A measuring machine's stand has two heavy cross rails, 140 mm high, with centre lines 570 mm each side of the stand's middle. This part joins their ends on one side and reaches out to a corner post at each end; the posts' inner faces are 934.5 mm from the middle. All rails are centred 182 mm above the floor. The table's weight passes down through the cross rails and not through this part. It has to keep the frame square and take a 500 N push on the skirts. All joints are welded and the whole stand is powder-coated and baked. Yearly need: 120.

With no table load on it, this rail is a spacer that must resist twisting and side knocks. Box tube of S235 is sawn to 1869 mm, the distance between the posts.

It is 140 mm high, like the cross rails, so their ends can be welded to it over nearly their whole height. The section is 50 mm wide with a 4 mm wall. A 500 N push on the skirts bends it most at a corner post, whose middle is 394.5 mm beyond the cross rail's centre line. That gives 500 × 0.3945 = 197 N m, and about 8 MPa in the tube.

The posts close both ends once they are welded on. An 8 mm hole in the middle of the lower wall lets hot air out during welding and baking. It faces the floor, where it can't be seen and collects no dirt.

The model, in FreeCAD:

```python
"""Side rail. The origin is in its middle, 182 above the floor; x runs along the rail and z points up."""

import FreeCAD as App
import Part
from FreeCAD import Vector

Z = Vector(0, 0, 1)
SKIRT_X = 996
PANEL_T = 1.5
CORNER_POST = 60
STAND_H = 140
SIDE_RAIL_W = 50
SIDE_RAIL_WALL = 4
CORNER_X = SKIRT_X - PANEL_T - CORNER_POST / 2


def rounded_bar(x, w, h, r, length):
    """A bar from x along the x axis, w wide in y and h high in z, with its long edges rounded."""
    bar = Part.makeBox(length, w, h, Vector(x, -w / 2, -h / 2))
    return bar.makeFillet(r, [e for e in bar.Edges if e.BoundBox.XLength > length / 2])


def box_section(x, w, h, wall, r, length):
    outside = rounded_bar(x, w, h, r, length)
    inside = rounded_bar(x, w - 2 * wall, h - 2 * wall, r - wall, length)
    return outside.cut(inside)


SIDE_RAIL_L = 2 * CORNER_X - CORNER_POST

rail = box_section(-SIDE_RAIL_L / 2, SIDE_RAIL_W, STAND_H, SIDE_RAIL_WALL, 2 * SIDE_RAIL_WALL, SIDE_RAIL_L)
rail = rail.cut(Part.makeCylinder(8 / 2, SIDE_RAIL_WALL, Vector(0, 0, -STAND_H / 2), Z))  # vent

result = rail
Part.show(result)
```
